A push-along toy car, built and rebuilt by children from four, needs 20,000 rear wheels a year. The wheel turns dry on a 23.7 mm plastic shank whose axis is 43 mm above the floor, in a space 15 mm wide between a 41 mm pin head and a chassis strip. Either face may end up against a strip that carries twelve studs, 4.5 mm across and 2.5 high, on a 32 mm circle, and these must not lock it. It carries up to 54 N.

The axle's height makes the wheel 86 mm across. At 14.2 mm wide it has 0.8 mm of end play, so the shank can lean a little under load before the head pinches the hub.

It is ABS, moulded in two halves that part on the crown, where the tread is widest. The bore is 24 mm in the middle and opens slightly toward both faces for draft.

The hub is two rings with a 5.8 mm groove between them on each face. Studs pass through the groove with 0.65 mm on either side, and the outer ring ends at 41 mm, the size of the pin's head.

A 5 mm web joins hub and rim. Nine openings of 14 mm on a 60 mm circle take out about 7 g; 6.5 mm of web stays between them. The rim is 3.5 mm thick, with rounded shoulders.

The model, in CadQuery:

```python
"""Rear wheel, lying flat: its axis is Z, and z = 0 is the middle of its width."""

from math import radians, tan
import cadquery as cq

WIDTH = 41  # strips, pin heads and hubs
LAYER = 5
BORE = 24
HOLE_CIRCLE = 32
LEAD_IN = 0.4
EDGE = 0.4
DRAFT = 1
BORE_DRAFT = 0.75
REAR_WHEEL = 86
RIM = 3.5
END_PLAY = 0.8  # lets a loaded axle lean before its head pinches the hub
WHEEL_WIDTH = 3 * LAYER - END_PLAY
WEB = LAYER
CROWN = 0.6
SHOULDER = 1.2
ROOT = 0.9
STUD_GROOVE = 5.8  # clears a strip's studs by 0.65, of which wheel and pin can use up 0.35
OPENINGS = 9
OPENING = 14
OPENING_CIRCLE = 60
OPENING_EDGE = 0.6


def lean(height, angle=DRAFT):
    """How far a drafted wall moves over its height."""
    return height * tan(radians(angle))


def wheel_section(diameter):
    """Half a cut through a wheel: sleeve, stud groove, hub ring, web and crowned rim."""
    side, web, r = WHEEL_WIDTH / 2, WEB / 2, diameter / 2
    slope = lean(side - web)
    mouth = BORE / 2 + lean(side - LEAD_IN, BORE_DRAFT)
    sleeve, ring = (HOLE_CIRCLE - STUD_GROOVE) / 2, (HOLE_CIRCLE + STUD_GROOVE) / 2
    half = [(mouth, side - LEAD_IN), (mouth + LEAD_IN, side), (sleeve, side), (sleeve + slope, web), (ring - slope, web), (ring, side),
            (WIDTH / 2, side), (WIDTH / 2 + slope, web), (r - RIM - slope, web), (r - RIM, side), (r - CROWN, side)]
    points = [*half[::-1], (BORE / 2, 0), *[(x, -z) for x, z in half]]
    walls = cq.Wire.makePolygon([cq.Vector(x, z, 0) for x, z in points])
    tread = cq.Edge.makeThreePointArc(cq.Vector(r - CROWN, -side, 0), cq.Vector(r, 0, 0), cq.Vector(r - CROWN, side, 0))
    return (
        cq.Sketch()
        .face(cq.Wire.assembleEdges([*walls.Edges(), tread]))
        .vertices(">X")
        .fillet(SHOULDER)
        .reset()
        .vertices()
        .filter(lambda v: abs(abs(v.Center().y) - web) < 0.01)
        .fillet(ROOT)
        .reset()
        .vertices()
        .filter(lambda v: min(abs(v.Center().x - WIDTH / 2), abs(v.Center().x - r + RIM)) < 0.01)
        .fillet(EDGE)
        .reset()
    )


openings = (
    cq.Workplane("XY")
    .polarArray(OPENING_CIRCLE / 2, 0, 360, OPENINGS)
    .circle(OPENING / 2)
    .extrude(WEB, both=True, taper=-DRAFT)
)

wheel = (
    cq.Workplane("XZ")
    .placeSketch(wheel_section(REAR_WHEEL))
    .revolve(360, (0, 0, 0), (0, 1, 0))
    .cut(openings)
)
wheel = (
    wheel.edges("%CIRCLE")
    .filter(lambda e: abs(e.radius() - OPENING / 2 - lean(WEB / 2)) < 0.01)
    .fillet(OPENING_EDGE)
)

result = wheel
```
